An oven door on a laboratory instrument turns on two like pins, one below and one above. We need 400 a year.

- Each pin is held in a fixed steel leaf 3.04 mm thick, with a reamed 6.00 mm hole.
- The door's edge is 1.9 mm steel sheet with a 6.2 mm hole. The door is painted.
- The gap between leaf and door is 5.0 mm below, where the door rests, and 5.4 mm above.
- The door weighs 4.5 kg. Its centre of mass is 200 mm from the hinge line, and the pins are 373 mm apart.
- It swings 102 degrees by hand and gets warm.
- At assembly the door is lowered onto the bottom pin from at most 8 mm above its seat.
- No lubrication in service.

The lower pin carries 44 N of weight and 44 x 200 / 373 = 24 N sideways. Brass runs dry against steel sheet and turns quickly from bar. The sheet must be bare there: a coat of 0.08 mm would narrow the door's hole to 6.04 mm and wear off under the collar. So both holes, and a spot 12 mm across round each, are masked before the door is painted.

One shape serves both ends. A 6.03 mm spigot, 3 mm long, presses into the leaf. A collar 10 mm across and 5 mm thick fills the lower gap and carries the door at about 0.9 MPa; at the top it leaves 0.4 mm of play, so the door can't bind.

Beyond the collar a 6 mm journal stands 6 mm high. It passes well through the 1.9 mm sheet, yet is short enough for the door to be lifted over it. Its 0.8 mm chamfer finds the hole, and a small chamfer on the spigot starts the press fit. The two ends need two chuckings.

The part in FreeCAD (millimetres):

```python
"""Hinge pin."""

import FreeCAD as App
import Part
from FreeCAD import Vector

PIN_D = 6
PIN_SPIGOT = 6
PIN_COLLAR = 5


def make_hinge_pin():
    r, spigot, top = PIN_D / 2, PIN_SPIGOT / 2 + 0.015, PIN_COLLAR + 6
    profile = [(0, -3), (spigot - 0.3, -3), (spigot, -2.7), (spigot, 0), (5, 0), (5, PIN_COLLAR), (r, PIN_COLLAR), (r, top - 0.8), (r - 0.8, top), (0, top)]
    points = [Vector(x, 0, z) for x, z in profile]
    face = Part.Face(Part.makePolygon(points + points[:1]))
    return face.revolve(Vector(0, 0, 0), Vector(0, 0, 1), 360)


result = make_hinge_pin()
Part.show(result)
```
